This part pulls a BT30 tool holder into a spindle's taper. Lengths are from the nose end.

- Holder: small end at 54.4 mm; its M12 thread begins at about 47 mm and runs towards the nose. At least 10 mm of it must be used.
- Shaft: 12.5 mm through bore; tail face at 262 mm.
- A standard M12 nut, 10.8 mm high, bears on the tail face and makes the pull: 3,000 N, and up to 4,200 N when tightened to 10 N m.
- The operator starts the thread by hand from behind the pulley, and must be able to hold or turn this part while working the nut. He taps it forward to free the holder.
- It may reach 400 mm, also when drawn back clear of the holder.
- 1,500 a year.

A rod of one diameter is enough: 12 mm, threaded M12 at both ends, with 0.25 mm clearance each side in the bore. At 4,200 N the thread sees 4,200 / 84.3 = 50 N/mm². Tempered 42CrMo4 is chosen less for that than for repeated tightening and tapping.

The length of 305 mm puts the front end at 34 mm, with 13 mm in the holder's thread. The tail end stands at 339 mm, which leaves 66 mm beyond the nut to grip. Drawn clear of the holder it reaches 359 mm.

A 6 mm hexagon socket, 6 mm deep in the tail end, lets a key turn or hold the rod. It is broached over a deeper pilot hole that gives the chips room. Chamfers of 1.5 mm help the threads start. Bought as bright tempered rod, it needs only lathe work, the broach and blackening.

The model, in build123d:

```python
"""Drawbar. Z runs to the tail from the rod's front end, which stands 34 mm behind the nose end."""

from math import radians, tan
from build123d import *

CENTRE_ANGLE = 60
ROD_D = 12
ROD_EDGE = 1.5
ROD_L = 305
ROD_AF, ROD_SOCKET, ROD_PILOT, ROD_MOUTH = 6, 6, 8, 7.5  # a key in the tail end turns and holds the rod
UP = (Align.CENTER, Align.CENTER, Align.MIN)
POINT = tan(radians(31)) / 2  # height of a drill's point to its diameter
CENTRE_CONE = 0.5 / tan(radians(CENTRE_ANGLE / 2))  # and of a centre seat


def turned(outline):
    """Revolves (diameter, z) corners about Z."""
    with BuildPart() as part:
        with BuildSketch(Plane.XZ):
            Polygon(*[(d / 2, z) for d, z in outline], align=None)
        revolve(axis=Axis.Z)
    return part.part


with BuildPart() as rod:
    Cylinder(ROD_D / 2, ROD_L, align=UP)
    chamfer(rod.edges().filter_by(GeomType.CIRCLE), ROD_EDGE)
    with Locations((0, 0, ROD_L)):
        add(turned([(0, 0), (ROD_MOUTH, 0), (ROD_AF, CENTRE_CONE * (ROD_AF - ROD_MOUTH)), (ROD_AF, -ROD_PILOT),
                    (0, -ROD_PILOT - POINT * ROD_AF)]), mode=Mode.SUBTRACT)
    with BuildSketch(Plane.XY.offset(ROD_L)):
        RegularPolygon(ROD_AF / 2, 6, major_radius=False)
    extrude(amount=-ROD_SOCKET, mode=Mode.SUBTRACT)

result = rod.part
```
